A survey drone stands on two skids, each a carbon tube of 10 mm outside diameter, and needs a joint between the middle of each skid and the carbon strut, a tube of 16 mm outside and 14 mm inside diameter, that meets it at right angles and leans 16.5° from upright. From the skid's axis, the strut's end face is 7 mm up along the strut and the ground 9 mm straight down, since rubber feet at the skid's ends hold it off the soil. The skid stays in the joint for good, but must be squared to the flight direction on the strut at assembly and come off for repair; a hard landing brings 54 N through each joint, among dust, stubble and dew. Yearly need: 6,000.

The two tubes want different joints. The skid is glued into a plain sleeve 40 mm long. The strut sits 18 mm deep in a slit socket that one screw closes, so it can be turned square and taken off again.

I injection mould the piece in PA6-GF30, which is tough and lets the 2.5 mm screw form its thread in the lug. The walls round both tubes are about 1.7 mm, so they cool alike. A collar thickens the socket's mouth to 21 mm, where the screw pulls, and two small pockets core the thick floor.

As the strut leans, 52 of the 54 N run along it and 15 N across it. Its end ring bears on that floor with 52 / 47 = 1.1 MPa, and the push across loads the socket's wall with less than 0.5 MPa. The sleeve is 13.6 mm across and so clears the ground by 2.2 mm. That is little, and a hard drop will press it into the soil.

The model, in OpenSCAD:

```openscad
// Tee.

$fn = 96;
eps = 0.01;

TUBE_D = 16;
ROD_D = 10;
DRAFT = 1;
MOULD_PLAY = 0.15;
M25_CLEAR = 2.7;
PILOT = 2;  // for thread-forming screws of 2.5
TEE_SEAT = 7;
TEE_H = 25;
TEE_D = 19.6;
TEE_SLEEVE = 13.6;
TEE_L = 40;
TEE_COLLAR_D = 21;
TEE_COLLAR_H = 6.5;
TEE_LUG = 12;
TEE_LUG_W = 12;
TEE_SLIT = 1.2;
TEE_SLIT_H = 13;
TEE_POCKET = [2.2, 6, 2.2];  // coring
TEE_POCKET_X = 5.5;

collar = TEE_H - TEE_COLLAR_H / 2;

module body() {
    rotate_extrude()
        polygon([
            [0, 0],
            [TEE_SLEEVE / 2 - 0.5, 0],
            [TEE_D / 2, TEE_SEAT - 1.5],
            [TEE_D / 2, TEE_H - TEE_COLLAR_H - 1],
            [TEE_COLLAR_D / 2, TEE_H - TEE_COLLAR_H],
            [TEE_COLLAR_D / 2, TEE_H],
            [0, TEE_H]
        ]);
    rotate([90, 0, 0])
        cylinder(h = TEE_L, d = TEE_SLEEVE, center = true);
}

// pinch lug
module lug() {
    r = (TEE_COLLAR_H - 0.5) / 2;
    hull()
        for (y = [-2, 2], side = [1, -1])
            translate([0, TEE_LUG - 2 + y, collar])
                rotate([0, side * 90, 0])
                    cylinder(h = TEE_LUG_W / 2, r1 = r, r2 = r - TEE_LUG_W / 2 * tan(DRAFT));
}

module tube_socket() {
    sink = TUBE_D / 2 + 0.5;
    translate([0, 0, TEE_SEAT])
        cylinder(h = TEE_H - TEE_SEAT + eps, d = TUBE_D + MOULD_PLAY);
    translate([0, 0, TEE_H - sink])
        cylinder(h = sink + eps, r1 = 0, r2 = sink + eps);
}

module slit() {
    translate([-TEE_SLIT / 2, 0, TEE_H - TEE_SLIT_H])
        cube([TEE_SLIT, TEE_D, TEE_SLIT_H + eps]);
}

module pockets() {
    for (s = [1, -1])
        translate([s * TEE_POCKET_X - TEE_POCKET.x / 2, -TEE_POCKET.y / 2, TEE_SEAT - TEE_POCKET.z])
            cube(TEE_POCKET + [0, 0, eps]);
}

module screw_hole(side, d) {
    translate([0, TEE_LUG, collar])
        rotate([0, side * 90, 0])
            cylinder(h = TEE_LUG_W, d = d);
}

difference() {
    union() {
        body();
        lug();
    }
    tube_socket();
    slit();
    pockets();
    rotate([90, 0, 0])
        cylinder(h = TEE_L + 2 * eps, d = ROD_D + MOULD_PLAY, center = true);
    screw_hole(1, M25_CLEAR);
    screw_hole(-1, PILOT);
}
```
